The shaft of a 6,000 rpm servo motor; everything that turns sits on it.
- Datum: drive shoulder, z = 0, rearward.
- Customer: Ø19 k6 x 40 ahead of z 0, plain, M6 centre thread, run-out 0.02 to the front bearing seat.
- Lip seal for Ø25, lip at z 3.3, pushed on over the shaft end.
- Front bearing: bore 25, z 11.5 to 23.5; a spring pushes it rearward.
- Rotor core with end plates: punched bore 24, z 26 to 86, pressed on from behind.
- Brake hub: bore 20, z 100.85 to 111.85. The brake's fixed part behind it has a Ø24 bore.
- Rear bearing: bore 15, z 142 to 153, with a 15 x 1 circlip.
- Encoder: 1:10 taper, Ø9.25 at its mouth, M5 draw screw.
- Loads: 400 N radial at z −20, 150 N axial either way, 10.5 Nm.
- 20,000 a year.

Bending peaks in the groove at the drive shoulder, Ø18.5: 400 N × 20 mm / 622 mm³ = 13 MPa. Plain C45 is ample, and it can be hardened where the seal runs. There the lip rubs at 7.8 m/s, so that track is induction-hardened and ground.

Behind a Ø28.4 collar the diameters only step down: 24, 23, 20, 19.5, 15. Each piece slides freely to its own seat from the rear. The collar's two faces stop the front bearing and the core.

The core's seat is 24.06 and the hub's 20.04, for press fits. The core's seat is knurled before grinding, since punched bores scatter.

The shaft is turned from bar and ground between centres, which keeps the seats true to each other. The encoder end is ground on a 60° centre no wider than Ø8; the taper is bored last, with the shaft running on its ground bearing seats, and takes that centre away. Reliefs 2 mm wide and 0.25 mm deep let the wheel run out. A cone from Ø23.5 to Ø24.9, ending at z 1.7, leads the seal's lip on.

The seal's track is ground to Ø24.9 ±0.02 from the cone to z 10, smaller than the front bearing's seat of 25.01 behind it. The front bearing comes on from the drive end: if track and seat were one diameter, its ring would be pressed over the track and could score it, and the seal would then leak. The ring's bore is at least 24.99, so it passes a track of 24.92 with 0.07 to spare. At 24.88 the track is still within h11 for the seal, which ends at 24.87.

CAD program (CadQuery, mm):

```python
"""Shaft."""

import math
import cadquery as cq

FRONT_LEN = 27
SHEET, STATOR_SHEETS = 0.5, 116
STACK_LEN = SHEET * STATOR_SHEETS
STACK_X = FRONT_LEN
REAR_X = STACK_X + STACK_LEN
STOCK = 0.5  # the brake's machined seat stands so far ahead of the rear shield's cast floor; none of it is on the shaft
FRONT_BEARING = (25, 47, 12, 32)  # 6005: bore, outside, width, inner ring
FRONT_BEARING_X = 11.5
FRONT_HUB_END = FRONT_BEARING_X + FRONT_BEARING[2]
REAR_FLOOR = 55
REAR_BEARING = (15, 35, 11, 21.4)  # 6202
BRAKE_SEAT = REAR_FLOOR - STOCK
BRAKE_PILOT = 2  # the brake's pilot stands so far in the bearing's bore, and is the outer ring's shoulder
SHIM = (25, 34.9, 0.5)  # DIN 988, on that pilot: chosen from 0.2 to 0.8 in steps of 0.05, it sets the brake's gap
REAR_BEARING_Z = BRAKE_SEAT + BRAKE_PILOT + SHIM[2]
ROTOR_SHEETS = 108
CORE_LEN = SHEET * ROTOR_SHEETS
CORE_X = STACK_X + (STACK_LEN - CORE_LEN) / 2
CORE_BORE = 24
PLATE_T = 3
BRAKE_LEN = 24
BRAKE_GAP = 0.25
ARMATURE_T = 3
BRAKE_SPRING_T = 0.4
HUB_LEN = 11
HUB_BORE = 20
BRAKE_X = REAR_X + BRAKE_SEAT - BRAKE_LEN
ARMATURE_X = BRAKE_X - BRAKE_GAP - ARMATURE_T
HUB_X = ARMATURE_X - BRAKE_SPRING_T - HUB_LEN
END_D, END_LEN, END_THREAD, END_SINK = 19, 40, 16, 9.6
K6 = 0.01  # middle of the k6 field
CORE_GRIP, HUB_GRIP = 0.06, 0.04  # the core's seat is knurled before it is ground, since punched bores scatter
COLLAR_D, FREE_D, NECK_D = 28.4, 23, 19.5
RELIEF_W, RELIEF_DEPTH = 2, 0.25  # run-out of the grinding wheel
SHOULDER_D, SEAL_LEAD = 23.5, 1.7  # from the shoulder's rim a cone leads the seal's lip on
SEAL_TRACK_D, SEAL_TRACK_END = 24.9, 10  # +-0.02: the front bearing's ring passes it freely, and it is within h11 for the seal
SHAFT_GROOVE_D, SHAFT_GROOVE_W = 14.3, 1.1  # DIN 471 15 x 1
REAR_BEARING_X = REAR_X + REAR_BEARING_Z
SHAFT_GROOVE_X = REAR_BEARING_X + REAR_BEARING[2]
SHAFT_END_X = SHAFT_GROOVE_X + 4.5
TAPER_D, TAPER_LEN, TAPER = 9.25, 13, 1 / 10  # the encoder's 1:10 seat
TAPER_PILOT, TAPER_THREAD = 7.5, 25
PITCH = {3: 0.5, 4: 0.7, 5: 0.8, 6: 1}  # metric coarse threads


def turned(points):
    """A half section of (r, z) points, revolved about Z."""
    return cq.Workplane("XZ").polyline(points).close().revolve(360, (0, 0, 0), (0, 1, 0))


def drill_depth(d, thread):
    return thread + 1.6 * PITCH[d]


def point_of(d):
    return d / 2 / math.tan(math.radians(59))


def tapped_hole(d, thread):
    """A blind metric thread below z = 0, with its countersink and the drill's point."""
    core, depth = d - PITCH[d], drill_depth(d, thread)
    return turned([(0, 0), (d / 2 + 0.2, 0), (d / 2, -0.2), (d / 2, -thread), (core / 2, -thread), (core / 2, -depth),
                   (0, -depth - point_of(core))])


FRONT_SEAT_D, REAR_SEAT_D = FRONT_BEARING[0] + K6, REAR_BEARING[0] + K6
CORE_SEAT_X, CORE_SEAT_END = CORE_X - PLATE_T, CORE_X + CORE_LEN + PLATE_T + 2
HUB_SEAT_END = HUB_X + HUB_LEN + 1
GROUND_SEATS = [(END_D + K6, -END_LEN, 0), (SEAL_TRACK_D, 0, SEAL_TRACK_END), (FRONT_SEAT_D, SEAL_TRACK_END, FRONT_HUB_END),
                (CORE_BORE + CORE_GRIP, CORE_SEAT_X, CORE_SEAT_END), (HUB_BORE + HUB_GRIP, HUB_X, HUB_SEAT_END),
                (REAR_SEAT_D, REAR_BEARING_X, SHAFT_END_X)]
RELIEFS = [(END_D, -RELIEF_W), (FRONT_BEARING[0], FRONT_HUB_END - RELIEF_W), (CORE_BORE, CORE_SEAT_X), (HUB_BORE, HUB_X), (REAR_BEARING[0], REAR_BEARING_X)]


def shaft_outline(stock=0):
    """(r, z) from the drive end to the encoder end, with stock on the ground seats."""
    end, track, front, core, hub, rear = (d / 2 + stock for d, _, _ in GROUND_SEATS)
    drive = [(end - 1 - stock, -END_LEN), (end, 1 + stock - END_LEN), (end, 0), (SHOULDER_D / 2 + stock, 0), (track, SEAL_LEAD), (track, SEAL_TRACK_END),
             (front, SEAL_TRACK_END), (front, FRONT_HUB_END), (COLLAR_D / 2, FRONT_HUB_END)]
    encoder = [(COLLAR_D / 2, CORE_SEAT_X), (core, CORE_SEAT_X), (core, CORE_SEAT_END - 4 * stock), (FREE_D / 2, CORE_SEAT_END + 2), (FREE_D / 2, HUB_X), (hub, HUB_X),
               (hub, HUB_SEAT_END - 4 * stock), (NECK_D / 2, HUB_SEAT_END + 1), (NECK_D / 2, REAR_BEARING_X), (rear, REAR_BEARING_X), (rear, SHAFT_END_X - 0.4 - stock), (rear - 0.4 - stock, SHAFT_END_X)]
    return drive, encoder


drive, encoder = shaft_outline()
taper_end, sink = SHAFT_END_X - TAPER_LEN, (END_SINK - 6) / 2 / math.tan(math.radians(30))

shaft = turned([(0, -END_LEN), *drive, *encoder, (0, SHAFT_END_X)])
for d, z, width in [*((d - 2 * RELIEF_DEPTH, z, RELIEF_W) for d, z in RELIEFS), (SHAFT_GROOVE_D, SHAFT_GROOVE_X, SHAFT_GROOVE_W)]:
    shaft = shaft.cut(turned([(d / 2, z), (COLLAR_D, z), (COLLAR_D, z + width), (d / 2, z + width)]))

# centre hole DIN 332 M6
shaft = shaft.cut(tapped_hole(6, END_THREAD).rotate((0, 0, 0), (0, 1, 0), 180).translate((0, 0, -END_LEN)))
shaft = shaft.cut(turned([(0, -END_LEN), (END_SINK / 2, -END_LEN), (3, sink - END_LEN), (0, sink - END_LEN)]))

shaft = shaft.cut(turned([(0, SHAFT_END_X), (TAPER_D / 2, SHAFT_END_X), ((TAPER_D - TAPER * TAPER_LEN) / 2, taper_end), (TAPER_PILOT / 2, taper_end),
                          (0, taper_end - point_of(TAPER_PILOT))]))
shaft = shaft.cut(tapped_hole(5, TAPER_THREAD).translate((0, 0, SHAFT_END_X)))

result = shaft
```
